The right leg of a child's exoskeleton hangs on this part, which runs back from the hip axis to a crank. Measured from the hip axis and outward from the child-side face, the crank's 12 mm wide slot has its floor 109 mm behind, with two M6 screws 11 mm above and below; at the axis sits a flanged bush, 17 mm outside and 5 mm long, its flange 23 mm across and 1 mm thick on the outer side, and a 5 mm lever, reaching 61.5 mm from the axis with a tip 10.4 mm wide, swings 4.5° each way from 5.5 mm out, pointing 85° back from upright. Along that direction a spring housing seats 10.5 mm out on four M3 screws, 31.5 mm to either side at 44 mm and 29 mm at 63 mm, and ends at 68 mm. The leg's 4 mm pin, 31 mm below the axis when upright and reaching in to 6 mm out, must be stopped at 25° back and 110° forward. A cable saddle hangs underneath, 87 mm back, on two M3 screws 8 mm apart and 5 mm out; drives load the part with 40 N m about the hip axis and about the fore-and-aft axis, and 30 are made a year.

Bearing seat, housing seat, end stop and arm all have to hold their places to one another, so they are milled as one piece from 7075-T6, then anodised.

The arm is 40 mm high and 12 mm thick, to fill the crank's slot. Twisting is the harder load: 40 N m gives about 35 MPa even where four triangular pockets, 2 mm deep, leave crossed ribs. M6 threads 12 mm deep in the end face take the crank's screws. Where the arm leaves the wider plate, both inner corners have a 3 mm radius, as a cutter milling along the outline can't leave them sharp.

Round the bush the plate is only 5 mm thick, which leaves the lever 0.5 mm of clearance. Beyond the lever's room it thickens to 10.5 mm, where the housing bolts on with screws countersunk from the child's side. The step up to the 12 mm arm starts at 68.3 mm: at 68 mm it would touch the housing's end, and small errors would keep the housing off its screws.

A raised arc round the axis holds a slot 4.6 mm wide for the pin. The pin meets its ends about 1° past each limit, so normal motion doesn't hit them. The saddle's two threads are in the lower edge.

The part in CadQuery (millimetres):

```python
"""Right hip arm. The origin is on the hip axis, in the child-side face; +Y is up, +Z outward and -X back."""

import math
import cadquery as cq

HIP_Y = -153
CHEEK_T, LEVER_Z, LEVER_T = 5, 5.5, 5
NECK_T, NECK_Y = LEVER_Z + LEVER_T, 40  # the plate is thick from here to the arm
PIVOT_BUSH = (15, 17, 23)
HOOD_TOP = 68
HOOD_GAP = 0.3  # between the spring housing's end and the step up to the arm
HOOD_HIGH_SCREWS, HOOD_LOW_SCREWS = [(-29, 63), (29, 63)], [(-31.5, 44), (31.5, 44)]
FINGER_Y = (53.8, 61.5)
LIMIT_R, LIMIT_MARGIN = 31, 0.5  # the limit pin's circle, and how far the centres of its slot's ends lie past the range, in degrees
HIP_HOOD = 85  # the spring housing, or hood, points this far back from upright
BAR_T = 12
CRANK_Y = (-48, -32)
CRANK_HALF = 20
ROOT_R = 3  # in the two inner corners where the arm leaves the plate
CRANK_SLOT = 4
CRANK_SCREWS = (-11, 11)
RIB_X = 87
SADDLE_SCREWS = [(-4, 5), (4, 5)]
RANGES = {"abduction": (-10, 25), "hip": (-25, 110), "knee": (0, 110), "ankle": (-25, 25)}
WEST = (-1, 0, 0)
NORTH = (0, 1, 0)
UP = (0, 0, 1)
DOWN = (0, 0, -1)
PITCH = {2.5: 0.45, 3: 0.5, 4: 0.7, 5: 0.8, 6: 1.0, 8: 1.25, 10: 1.5, 18: 1.0}
CLEARANCE = {2.5: 2.9, 3: 3.4, 4: 4.5, 5: 5.5, 6: 6.6}


def outline(*corners):
    """A closed wire through corners (x, y), or (x, y, radius) where they are rounded."""
    spots, runs = [cq.Vector(c[0], c[1]) for c in corners], []
    for k, corner in enumerate(corners):
        here = spots[k]
        if len(corner) < 3:
            runs.append([here])
            continue
        back = (spots[k - 1] - here).normalized()
        on = (spots[(k + 1) % len(spots)] - here).normalized()
        half = math.acos(back.dot(on)) / 2
        leg = corner[2] / math.tan(half)
        middle = here + (back + on).normalized() * (corner[2] / math.sin(half) - corner[2])
        runs.append([here + back * leg, middle, here + on * leg])
    return closed(runs)


def around(*circles):
    """A closed wire of tangents, anticlockwise round circles (x, y, radius); a negative radius is a hollow."""
    normals, runs = [], []
    for a, b in zip(circles, circles[1:] + circles[:1]):
        normals.append(math.atan2(b[1] - a[1], b[0] - a[0]) - math.acos((a[2] - b[2]) / math.dist(a[:2], b[:2])))
    for k, (x, y, r) in enumerate(circles):
        sweep = math.copysign((math.copysign(1, r) * (normals[k] - normals[k - 1])) % math.tau, r)
        turns = [normals[k - 1] + sweep * f for f in (0, 0.5, 1)]
        runs.append([cq.Vector(x + r * math.cos(t), y + r * math.sin(t)) for t in turns])
    return closed(runs)


def closed(runs):
    """Joins single points and three-point arcs with straight lines."""
    path = cq.Workplane("XY").moveTo(runs[0][0].x, runs[0][0].y)
    for k, run in enumerate(runs):
        if k:
            path = path.lineTo(run[0].x, run[0].y)
        if len(run) == 3:
            path = path.threePointArc(run[1], run[2])
    return path.close()


def both_sides(*corners):
    """An outline that is symmetric about x = 0, from its +x half."""
    return outline(*corners, *[(-c[0], *c[1:]) for c in reversed(corners)])


def polar(r, angle):
    return r * math.cos(math.radians(angle)), r * math.sin(math.radians(angle))


def arc_slot(r, start, end, wide):
    middle = (start + end) / 2
    end_tip = cq.Vector(*polar(r, end)) + cq.Vector(*polar(wide / 2, end + 90))
    start_tip = cq.Vector(*polar(r, start)) + cq.Vector(*polar(wide / 2, start - 90))
    return (
        cq.Workplane("XY")
        .moveTo(*polar(r + wide / 2, start))
        .threePointArc(polar(r + wide / 2, middle), polar(r + wide / 2, end))
        .threePointArc(end_tip, polar(r - wide / 2, end))
        .threePointArc(polar(r - wide / 2, middle), polar(r - wide / 2, start))
        .threePointArc(start_tip, polar(r + wide / 2, start))
        .close()
    )


def pad(sketch, start, end):
    """Extrudes a sketch between two heights."""
    return sketch.extrude(end - start).translate((0, 0, start))


def sink(body, spots, way, profile):
    """Cuts a turned profile of (diameter, depth) into the body at each spot."""
    points = [(0, 0), *[(d / 2, z) for d, z in profile]]
    if profile[-1][0]:
        points.append((0, profile[-1][1]))
    tool = cq.Workplane("XZ").polyline(points).close().revolve(360, (0, 0, 0), (0, 1, 0)).val()
    for spot in spots:
        body = body.cut(cq.Workplane(obj=tool.moved(cq.Plane(origin=spot, normal=way).location)))
    return body


def drilled(body, spots, way, d, depth):
    return sink(body, spots, way, [(d, 0), (d, depth)])


def seat(body, spots, way, d, depth, lead=0.4):
    """A bored or reamed hole with its lead-in."""
    return sink(body, spots, way, [(d + 2 * lead, 0), (d, lead), (d, depth)])


def tapped(body, spots, way, size, depth):
    """A blind thread, and its core hole two pitches deeper."""
    core, floor = size - PITCH[size], depth + 2 * PITCH[size]
    tip = floor + core / 2 / math.tan(math.radians(70))
    return sink(body, spots, way, [(size, 0), (size, depth), (core, depth), (core, floor), (0, tip)])


def countersunk(body, spots, way, size, depth):
    wide = 2.24 * size  # ISO 10642
    return sink(body, spots, way, [(wide, 0), (CLEARANCE[size], (wide - CLEARANCE[size]) / 2), (CLEARANCE[size], depth)])


CHEEK_CORNERS = [(31, 44, 5), (30, HOOD_TOP - 4, 4)]


def inner_cheek(start, end):
    """The plate round the bush and under the spring housing; the limit pin runs in its slot between two angles."""
    half = [(32.5, 29.5, -6.5), *CHEEK_CORNERS]
    cheek = pad(around((0, 0, 36), *half, *[(-x, y, r) for x, y, r in reversed(half)]), 0, NECK_T)
    room = both_sides((50, -50), (50, NECK_Y), (13, NECK_Y, 2), (11.5, FINGER_Y[1] + 1.5, 2.5))
    cheek = cheek.cut(pad(room, CHEEK_T, NECK_T))  # the lever's room
    cheek = cheek.union(pad(arc_slot(LIMIT_R - 0.25, 142, 398, 10.5), CHEEK_T, NECK_T))
    cheek = cheek.cut(pad(arc_slot(LIMIT_R, start - LIMIT_MARGIN, end + LIMIT_MARGIN, 4.6), CHEEK_T, NECK_T))
    cheek = drilled(cheek, [(0, 0, CHEEK_T)], DOWN, PIVOT_BUSH[2] + 0.5, 1)
    cheek = seat(cheek, [(0, 0, CHEEK_T - 1)], DOWN, PIVOT_BUSH[1], CHEEK_T, 0.3)
    return countersunk(cheek, [(x, y, 0) for x, y in HOOD_HIGH_SCREWS + HOOD_LOW_SCREWS], UP, 3, NECK_T)


def make_left_hip_arm():
    """The left leg's arm, which is mirrored for the right: the plate at the hip, with the ribbed arm that here runs back along +X to the crank."""
    end = CRANK_Y[0] + CRANK_SLOT - HIP_Y
    across, along = polar(1, HIP_HOOD)
    reach = CRANK_HALF + ROOT_R + 0.5
    a, b, c, d = [((HOOD_TOP - y * across) / along, y) for y in (-reach, -CRANK_HALF, CRANK_HALF, reach)]  # along the plate's end
    arm = pad(
        outline((end, -CRANK_HALF), (end, CRANK_HALF), (*c, ROOT_R), d, (HOOD_TOP - 3, 0), a, (*b, ROOT_R)), 0, BAR_T
    )  # rooted in the plate, short of the lever's room
    step = cq.Workplane("XY").center(0, (HOOD_TOP + HOOD_GAP) / 2).rect(100, HOOD_TOP + HOOD_GAP)
    arm = arm.cut(pad(step, NECK_T, BAR_T).rotate((0, 0, 0), (0, 0, 1), -HIP_HOOD))
    cheek = inner_cheek(270 + HIP_HOOD - RANGES["hip"][1], 270 + HIP_HOOD - RANGES["hip"][0])
    arm = arm.union(cheek.rotate((0, 0, 0), (0, 0, 1), -HIP_HOOD))
    for s in (1, -1):
        for pocket in (
            outline((RIB_X, s * 2, 1.7), (RIB_X + 13, s * 16.5, 1.7), (RIB_X - 13, s * 16.5, 1.7)),
            outline((RIB_X + s * 2, 0, 1.7), (RIB_X + s * 14, -13.5, 1.7), (RIB_X + s * 14, 13.5, 1.7)),
        ):
            arm = arm.cut(pad(pocket, BAR_T - 2, BAR_T))
    arm = tapped(arm, [(end, y, BAR_T / 2) for y in CRANK_SCREWS], WEST, 6, 12)
    return tapped(arm, [(RIB_X + x, -CRANK_HALF, z) for x, z in SADDLE_SCREWS], NORTH, 3, 7)


def make_right_hip_arm():
    return make_left_hip_arm().mirror("YZ")


result = make_right_hip_arm()
```
